Each motor controller of a rescue buoy sits in a die-cast aluminium tray, bolted open side up under the hull with sea water all round. Close that tray.

From the tray's centre, y forward, in mm: its rim is 74 × 138 outside with 10 corners, and 68 × 132 inside. Three bosses, 11.4 across and flush with the rim, carry M5 screws at (0, 20) and (±21, −45). Cables rise into the hull through 24 holes at (0, −48) and (0, 48). Round each, a sponge ring of 32 outside diameter is squeezed between your part and the hull, which is 1.6 away.

The inside is at air pressure. The outside sees up to 2 m of water, 20 kPa. The tray warms in use and is plunged cold. Two per buoy, so 2,000 a year.

Everything here lies in one plane, so I laser-cut it from sheet and need no mould.

The tray's metal decides mine. A plastic plate grows roughly 70 millionths per kelvin more than aluminium, or 0.5 mm over 138 mm and 50 K, and that would work at the joint. I use 5052-H32 aluminium, tumbled to take off the burrs and anodised against salt.

The plate is bonded to the rim and the three bosses, which makes the controller one module before it meets the hull. Its two ports stay open until the screws squeeze the sponge rings against the hull, so it must be kept dry until then. At 1.5 mm thick, a plain plate over the 68 × 132 mm opening bends about 0.2 mm under 20 kPa. The bonded bosses help, and the port holes take some of that back.

The outline follows the rim at 74 × 138 mm. The two ports are 24 mm, in line with the hull's, so the sponge rings have 4 mm of flat plate all round. The screw holes are 5.5 mm.

CAD program (FreeCAD, mm):

```python
"""Drive cover. Bonded to the tray's rim and bosses, it closes the controller but for the two cable ports."""

import FreeCAD as App
import Part
from FreeCAD import Vector

ESC_SIZE = (74, 138)
ESC_SCREWS = [(0, 20), (-21, -45), (21, -45)]
ESC_PORTS, ESC_PORT_D = [(0, -48), (0, 48)], 24  # phase leads aft, supply and command forward
ESC_COVER_T = 1.5


def flat(outline, thickness):
    """A piece cut from sheet."""
    return outline.extrude(Vector(0, 0, thickness))


def rounded_rectangle(width, height, radius):
    x, y = width / 2 - radius, height / 2 - radius
    core = Part.makePlane(2 * x, 2 * y, Vector(-x, -y, 0))
    return core.makeOffset2D(radius)


def disc(x, y, radius):
    return Part.Face(Part.Wire(Part.makeCircle(radius, Vector(x, y, 0))))


holes = [disc(x, y, ESC_PORT_D / 2) for x, y in ESC_PORTS]
holes += [disc(x, y, 2.75) for x, y in ESC_SCREWS]
outline = rounded_rectangle(*ESC_SIZE, 10).cut(holes)

result = flat(outline, ESC_COVER_T)
Part.show(result)
```
